A sewer robot's motor housing has a blunt front end that would gather rags and floating rubbish. It needs a guard ahead of it.

Datum: the middle of the housing's front face, at its underside.
- The face is 135 mm wide. It has two M6 threads, 10.6 mm deep, 46 mm either side of the middle and 27 mm up.
- A valve and a plug begin 39 mm up and must stay free.
- A chain case runs on ahead below, its top level with the datum.
- The front tyre reaches 197 mm ahead; its inner side is 82 mm to one side of the middle.
- The guard should reach nearly as far as the tyre, and rags must slide off it.
- People will lift one end of the 25 kg drive unit by its tip: 150 N.
- Sewage and grit. Twenty a year.

Rags slide off a taper, so the guard is a flat leaf, 125 mm wide at the housing and 44 mm at the tip. It is 190 mm long and ends 7 mm behind the tyre's front.

It is one piece of 4 mm 5052, laser-cut and bent once. This alloy bends cold over a 4 mm inside radius and stands up to wet service when anodised. The upturned flange is 29 mm high with two 6.6 mm holes, 21 mm above the leaf's underside. Mounted on the threads, it ends 35 mm up, below the valve and plug.

Lifting at the tip strains the flange most, across its two holes: 150 N x 188 mm = 28 N m. Over 112 x 4 mm that is 94 MPa, about half of what 5052-H32 bears before it yields. The leaf keeps its full width for the first 22 mm, where its own moment is greatest. Tumbling takes the sharp edges off.

The part in CadQuery (millimetres):

```python
"""Nose plate. X is ahead, Z up. The origin is the middle of the flange's rear face at the leaf's underside, 6 mm above the datum."""

import cadquery as cq

SIDES = (-1, 1)  # right, left
CLEAR = {2.5: 2.9, 3: 3.4, 4: 4.5, 5: 5.5, 6: 6.6, 8: 9, 10: 11}  # ISO 273
FENDER_T = 4
FENDER_W = 125
FENDER_H = 29
FENDER_SCREW_Z = 21
NOSE_L = 190
SHEET_R = 4

FENDER_HOLES = [(s * 46, FENDER_SCREW_Z) for s in SIDES]

plate = (
    cq.Workplane("XZ")
    .polyline([
        (0, 0),
        (NOSE_L, 0),
        (NOSE_L, FENDER_T),
        (FENDER_T, FENDER_T),
        (FENDER_T, FENDER_H),
        (0, FENDER_H),
    ])
    .close()
    .extrude(FENDER_W / 2, both=True)
)
plate = plate.edges("|Y").edges(cq.selectors.NearestToPointSelector((FENDER_T, 0, FENDER_T))).fillet(SHEET_R)
plate = plate.edges("|Y").edges(cq.selectors.NearestToPointSelector((0, 0, 0))).fillet(SHEET_R + FENDER_T)

for s in SIDES:
    corner = (
        cq.Workplane("XY")
        .polyline([(22, s * FENDER_W / 2), (NOSE_L, s * FENDER_W / 2), (NOSE_L, s * 22)])
        .close()
        .extrude(FENDER_T)
    )
    plate = plate.cut(corner)

holes = cq.Workplane("YZ").pushPoints(FENDER_HOLES).circle(CLEAR[6] / 2).extrude(FENDER_T)

result = plate.cut(holes)
```
